Under the upper housing of a coaxial drone, a bulkhead faces the turning rotor. It needs a smooth cover that sheds rain and hides screw heads and vents.

Datum: mast axis, z = 0 at the bulkhead's rim, up positive.
- Rim: Ø106 shoulder at z = 0; inside it a Ø101.5 disc reaches down to z = -2.5.
- Four blind M2.5 threads in that disc's face, on radius 43 at 60, 120, 240 and 300°, for 8 mm cap screws with heads of 4.5 mm, driven from below.
- The bulkhead's hub: a cone from Ø56 at z = -2.5 to Ø27 at z = -8.5, then Ø27 to z = -12.5.
- The mast, Ø23.8, passes through and doesn't turn.
- Below: a fixed flare of Ø35 up to z = -18.7; the rotor's top is at z = -24.
- Outdoors, -28 to 54 °C; 300 a year.

The cover carries only its own weight and the rotor's wash, so a 2 mm shell of polycarbonate is enough. It is moulded, with the parting line round its rim.

From Ø106 at the rim it curves in and down to z = -17.5 at the mast. That passes under the bulkhead's hub and stays 1.2 mm above the flare. Water runs down the outside to the mast and onto the flare. The hole is Ø24.4, which leaves 0.3 mm round the mast, and its edge is a short upright wall.

The screws' threads lie about 11 mm above the dish's skin at radius 43. Four wells therefore rise from the skin to the bulkhead. Each ends in a 2 mm floor under the screw head, so that 6 mm of the screw is in its thread. The wells have 1° of taper, and are formed by pins of the cavity, without slides. The rim's Ø102 bore centres on the disc.

The model, in build123d:

```python
"""Upper dish."""

import math
from build123d import *

WALL = 2
CLEAR = {2: 2.4, 2.2: 2.5, 2.5: 2.9, 3: 3.4}
HEAD_BORE = 5
UPPER_BAND_FROM = 2.5
DISH_CURVE = [(12.2, -17.5), (30, -16), (41, -14.2), (47, -12.2), (51, -9.2), (52.7, -5), (53, 0)]
DISH_SCREW_R, DISH_SCREW_ANGLES, DISH_CUP_D = 43, (60, 120, 240, 300), 8.2


def polar(r, angle):
    return (r * math.cos(math.radians(angle)), r * math.sin(math.radians(angle)))


def ring_of(r, angles):
    return [polar(r, a) for a in angles]


def inset(curve, by):
    """A curve of (r, z) moved to its left."""
    out = []
    for k, (r, z) in enumerate(curve):
        a, b = curve[max(k - 1, 0)], curve[min(k + 1, len(curve) - 1)]
        run = math.dist(a, b)
        out.append((r - by * (b[1] - a[1]) / run, z + by * (b[0] - a[0]) / run))
    return out


def lining(curve, wall):
    """The inside of a shell: level with the outside at its rim, and straight above it at its mouth."""
    inner = inset(curve, wall)
    for k in (0, -1):
        rim = curve[k][0] == max(r for r, _ in curve)
        inner[k] = (curve[k][0] - wall, curve[k][1]) if rim else (curve[k][0], curve[k][1] + math.copysign(wall * 1.1, inner[k][1] - curve[k][1]))
    return inner


def shell_section(curve, wall):
    inner = lining(curve, wall)
    with BuildSketch(Plane.XZ) as section:
        with BuildLine():
            Spline(*curve)
            Line(curve[-1], inner[-1])
            Spline(*inner[::-1])
            Line(inner[0], curve[0])
        make_face()
    return section.sketch


def filled_section(curve):
    """All that lies between a curve and the axis."""
    with BuildSketch(Plane.XZ) as section:
        with BuildLine():
            Spline(*curve)
            Polyline(curve[-1], (0, curve[-1][1]), (0, curve[0][1]), curve[0])
        make_face()
    return section.sketch


def discs(plane, points, d):
    with BuildSketch(plane) as circles:
        with Locations(*points):
            Circle(d / 2)
    return circles.sketch


def level(z):
    return Plane.XY.offset(z)


CUT = Mode.SUBTRACT
DISH_SCREWS = ring_of(DISH_SCREW_R, DISH_SCREW_ANGLES)

seat = -UPPER_BAND_FROM
with BuildPart() as dish:
    extrude(discs(level(seat), DISH_SCREWS, DISH_CUP_D), -15, taper=-1)
    revolve(filled_section(lining(DISH_CURVE, WALL / 2)), Axis.Z, mode=Mode.INTERSECT)
    revolve(shell_section(DISH_CURVE, WALL), Axis.Z)
    extrude(discs(level(seat - WALL), DISH_SCREWS, HEAD_BORE), -15, taper=-1, mode=CUT)
    extrude(discs(level(seat), DISH_SCREWS, CLEAR[2.5]), -5, mode=CUT)

result = dish.part
```
